- Body and cylinder of a small air gripper, 6.5 bar, stacked face to face; 1,500 a year.
- Datum: cylinder axis; depths from the cover end, in mm.
- Piston: 8.62 diameter. Cover: 8.94, narrowing at 30° from depth 2.95 to 8.64 diameter, under a DIN 472 circlip 9.
- Seal washer 8.63 rests at depth 24, above an O-ring 3.2 × 1.2 on a 3.45 rod.
- Rod head, 8.86 diameter, stops at depth 27 and needs guiding 2.9 downward.
- Two jaws, 5.35 thick before their own hard anodising, which adds 0.025, reach up to depth 28.9. Pivot dowels 3 m6 × 10 at x ±8.2, depth 33.5.
- Screws with 4.5 h6 sleeves, 2 deep: M3 through at x ±7.7, depth 17.6; M2.5 in the end at (−7.6, −2.25) and (7.6, 2.25).
- M3 air fittings on the −x edge, depths 8.2 and 22.4; two round 3 mm switches on the other.
- Label 15.2 × 5.3 × 0.15 at depth 8.2.
- Room: 28 × 12.

The bore fixes the thickness. At 10.6 mm, an 8.7 mm cylinder keeps 0.95 mm walls, and 0.75 mm under the label recess, enough for 6.5 bar. I mill it from 7075-T6 flat bar, bore it last so that the airways keep no burr, hard anodise it and lap the cylinder. The pivot holes are reamed to 2.99 mm and plugged during anodising: the coat would close them by 0.025 mm, and the dowels would then overstrain the cheeks.

The mouth is 9 mm and narrows on a 30 degree cone, which leads the seals in and seats the cover. Below the rod hole, a 9 mm bore guides the head in both cheeks, and its floor is the stop. The jaw slot is 5.5 mm wide; the coat brings the side play to 0.1 mm. This end is 10.3 mm thick, so stacked units bear on the body only.

The ports lie 1 mm off the middle, because on it the upper one would cut into the end screw hole. The switch slots are 3.2 mm bores set 0.9 mm inside the edge; their opening of about 2.6 mm holds a 3 mm switch.

The model, in CadQuery:

```python
"""Housing. Origin: the centre of the bore's mouth."""

from math import radians, tan
import cadquery as cq

WIDTH, THICK, LENGTH = 25, 10.6, 38
STEP_AT = 28  # the nose and the jaw slot begin here
NOSE_W, NOSE_T, NOSE_CORNER = 22.4, 10.3, 2.2
PORT_EDGE = -NOSE_W / 2
SENSOR_EDGE = PORT_EDGE + WIDTH
SLOT_W = 5.5
LONG_BREAK, BREAK, HOLE_BREAK, ENTRY = 0.4, 0.2, 0.1, 0.3  # chamfers; ENTRY leads a piece in
SENSOR_D, SENSOR_INSET, SENSOR_Y = 3.2, 0.9, 2.25  # C-slots for round 3 mm magnetic switches
SENSOR_SLOTS = [(SENSOR_EDGE - SENSOR_INSET, side * SENSOR_Y) for side in (-1, 1)]
LABEL_L = 15.2
LABEL_W = 5.3
LABEL_AT = 8.2
RECESS_GAP, RECESS_DEEP = 0.15, 0.2
M2_5, M3 = 2.5, 3
PITCH = {M2_5: 0.45, M3: 0.5}
DRILL_POINT = 140
SLEEVE_D, SLEEVE_DEEP = 4.53, 2  # seats for the user's 4.5 h6 centring sleeves, 4.5 H7 once coated
FACE_HOLE_X, FACE_HOLE_AT = 7.7, 17.6
END_HOLES = [(-7.6, -2.25), (7.6, 2.25)]
END_THREAD, END_DRILL = 6.5, 8  # M2.5, depths
PORT_Y, PORTS_AT = 1, (8.2, 22.4)  # M3 x 0.5 ports: the upper opens, the lower closes
PORT_THREAD, PORT_DRILL, AIRWAY_D = 4, 5.5, 1
MOUTH_D, MOUTH_BREAK = 9, 0.25
CLIP_GROOVE_D, CLIP_GROOVE_W, CLIP_GROOVE_AT = 9.4, 0.9, 1  # DIN 472, size 9
CLIP_AT = CLIP_GROOVE_AT + CLIP_GROOVE_W
BORE_D, BORE_AT = 8.7, 24
CONE_AT, LEAD_IN = 2.9, 30  # this cone leads the seals in and seats the cover
ROD_SEAT_D, ROD_SEAT_DEEP = 5.56, 1.6  # 7/32 inch, for the rod seal
ROD_HOLE = 3.7  # the rod passes clear of the coat
GUIDE_D = 9  # guides the drive head in both cheeks
GUIDE_AT = 27  # its floor is the closed stop
PIVOT_X = 8.2
PIVOT_AT = 33.5
PIVOT_D = 3
PRESS = 0.01


def tap_drill(thread):
    return thread - PITCH[thread]


def point_length(diameter):
    return diameter / 2 / tan(radians(DRILL_POINT / 2))


def cone_length(wide, narrow):
    return (wide - narrow) / 2 / tan(radians(LEAD_IN))


def half_section(points):
    """The half section (radius, z) of a round feature."""
    return cq.Workplane("XZ").polyline(points).close()


def tapped_hole(thread, thread_deep, drill_deep):
    """A blind tapped hole with its countersink and drill point, pointing down from the origin."""
    core = tap_drill(thread) / 2
    return half_section([(0, 0), (thread / 2 + HOLE_BREAK, 0), (thread / 2, -HOLE_BREAK), (thread / 2, -thread_deep), (core, -thread_deep),
                         (core, -drill_deep), (0, -drill_deep - point_length(2 * core))]).revolve().val()


def sleeve_seat(thread, rim, mouth):
    """A counterbore with a chamfered rim and a countersunk thread mouth in its floor, pointing down from the origin."""
    r = SLEEVE_D / 2
    return half_section([(0, 0), (r + rim, 0), (r, -rim), (r, -SLEEVE_DEEP), (thread / 2 + mouth, -SLEEVE_DEEP),
                         (thread / 2, -SLEEVE_DEEP - mouth), (0, -SLEEVE_DEEP - mouth)]).revolve().val()


HOUSING_OUTLINE = [(PORT_EDGE, 0), (PORT_EDGE, NOSE_CORNER - LENGTH), (PORT_EDGE + NOSE_CORNER, -LENGTH), (-PORT_EDGE - NOSE_CORNER, -LENGTH),
                   (-PORT_EDGE, NOSE_CORNER - LENGTH), (-PORT_EDGE, -STEP_AT), (SENSOR_EDGE, -STEP_AT), (SENSOR_EDGE, 0)]

front = cq.Workplane("XZ", origin=(0, -THICK / 2, 0))
back = cq.Workplane(cq.Plane(origin=(0, THICK / 2, 0), xDir=(1, 0, 0), normal=(0, 1, 0)))
seat, end_seat = sleeve_seat(M3, BREAK, BREAK), sleeve_seat(M2_5, BREAK, HOLE_BREAK)
port, end_hole = tapped_hole(M3, PORT_THREAD, PORT_DRILL), tapped_hole(M2_5, END_THREAD, END_DRILL)

housing = front.polyline(HOUSING_OUTLINE).close().extrude(-THICK)
housing = housing.faces("|Y").edges("not >Z").chamfer(LONG_BREAK)

# The sensor rail with its chamfered lower end and its slots, then the broken rim of the cover end
housing = housing.edges(cq.selectors.NearestToPointSelector((SENSOR_EDGE, 0, -STEP_AT))).chamfer(ENTRY)
housing = housing.cut(cq.Workplane("XY").pushPoints(SENSOR_SLOTS).circle(SENSOR_D / 2).extrude(-STEP_AT))
housing = housing.faces(">Z").edges().chamfer(BREAK)

# The nose lies a little below the faces on which the grippers are stacked
nose_cut = (
    cq.Workplane("YZ", origin=(-WIDTH, 0, 0))
    .polyline([(NOSE_T / 2, -STEP_AT), (NOSE_T / 2, -LENGTH), (THICK, -LENGTH), (THICK, THICK - NOSE_T / 2 - STEP_AT)])
    .close()
    .extrude(2 * WIDTH)
)
housing = housing.cut(nose_cut).cut(nose_cut.mirror("XZ"))

# Jaw slot, with its edge broken on the port side
housing = housing.cut(cq.Workplane("XY", origin=(0, 0, -STEP_AT)).rect(2 * WIDTH, SLOT_W).extrude(STEP_AT - LENGTH))
housing = housing.cut(
    cq.Workplane("YZ", origin=(PORT_EDGE, 0, BREAK - STEP_AT - LENGTH / 2))
    .rect(SLOT_W + 2 * BREAK, LENGTH)
    .extrude(BREAK, taper=45)
)

# Cylinder with circlip groove, rod seal seat, rod hole and the guide of the drive head
mouth, groove, bore, rod, guide = MOUTH_D / 2, CLIP_GROOVE_D / 2, BORE_D / 2, ROD_HOLE / 2, GUIDE_D / 2
housing = housing.cut(half_section([
    (0, 0), (mouth + MOUTH_BREAK, 0), (mouth, -MOUTH_BREAK), (mouth, -CLIP_GROOVE_AT), (groove, -CLIP_GROOVE_AT), (groove, -CLIP_AT), (mouth, -CLIP_AT),
    (mouth, -CONE_AT), (bore, -CONE_AT - cone_length(MOUTH_D, BORE_D)), (bore, -BORE_AT),
    (ROD_SEAT_D / 2 + ENTRY, -BORE_AT), (ROD_SEAT_D / 2, -BORE_AT - ENTRY), (ROD_SEAT_D / 2, -BORE_AT - ROD_SEAT_DEEP), (rod, -BORE_AT - ROD_SEAT_DEEP),
    (rod, ENTRY - GUIDE_AT), (rod + ENTRY, -GUIDE_AT), (guide, -GUIDE_AT), (guide, BREAK - LENGTH), (guide + BREAK, -LENGTH), (0, -LENGTH)]).revolve())

# Pivot holes through both cheeks
for side in (-1, 1):
    cheek = cq.Workplane(cq.Plane(origin=(0, side * NOSE_T / 2, -PIVOT_AT), xDir=(1, 0, 0), normal=(0, side, 0)))
    housing = (
        housing.copyWorkplane(cheek)
        .pushPoints([(-PIVOT_X, 0), (PIVOT_X, 0)])
        .cskHole(PIVOT_D - PRESS, PIVOT_D + 2 * HOLE_BREAK, 90, NOSE_T / 2)
    )

# Mounting holes through the broad faces, with seats on both sides for stacking
front_holes = [(-FACE_HOLE_X, -FACE_HOLE_AT), (FACE_HOLE_X, -FACE_HOLE_AT)]
back_holes = [(-FACE_HOLE_X, FACE_HOLE_AT), (FACE_HOLE_X, FACE_HOLE_AT)]
housing = housing.copyWorkplane(front).pushPoints(front_holes).hole(M3)
housing = housing.copyWorkplane(front).pushPoints(front_holes).cutEach(lambda loc: seat.moved(loc), True)
housing = housing.copyWorkplane(back).pushPoints(back_holes).cutEach(lambda loc: seat.moved(loc), True)

# Mounting holes in the cover end
cover_end = cq.Workplane("XY")
housing = housing.copyWorkplane(cover_end).pushPoints(END_HOLES).cutEach(lambda loc: end_seat.moved(loc), True)
housing = housing.copyWorkplane(cover_end).pushPoints(END_HOLES).cutEach(lambda loc: end_hole.moved(loc), True)

# Air ports and their drillings into the bore
port_side = cq.Workplane(cq.Plane(origin=(PORT_EDGE, 0, 0), xDir=(0, 1, 0), normal=(-1, 0, 0)))
ports = [(PORT_Y, at) for at in PORTS_AT]
housing = housing.copyWorkplane(port_side).pushPoints(ports).cutEach(lambda loc: port.moved(loc), True)
housing = housing.copyWorkplane(port_side).pushPoints(ports).hole(AIRWAY_D, -PORT_EDGE)

# Label recess
housing = (
    housing.copyWorkplane(front)
    .center(0, -LABEL_AT)
    .slot2D(LABEL_L + 2 * RECESS_GAP, LABEL_W + 2 * RECESS_GAP)
    .cutBlind(-RECESS_DEEP)
)

result = housing
```
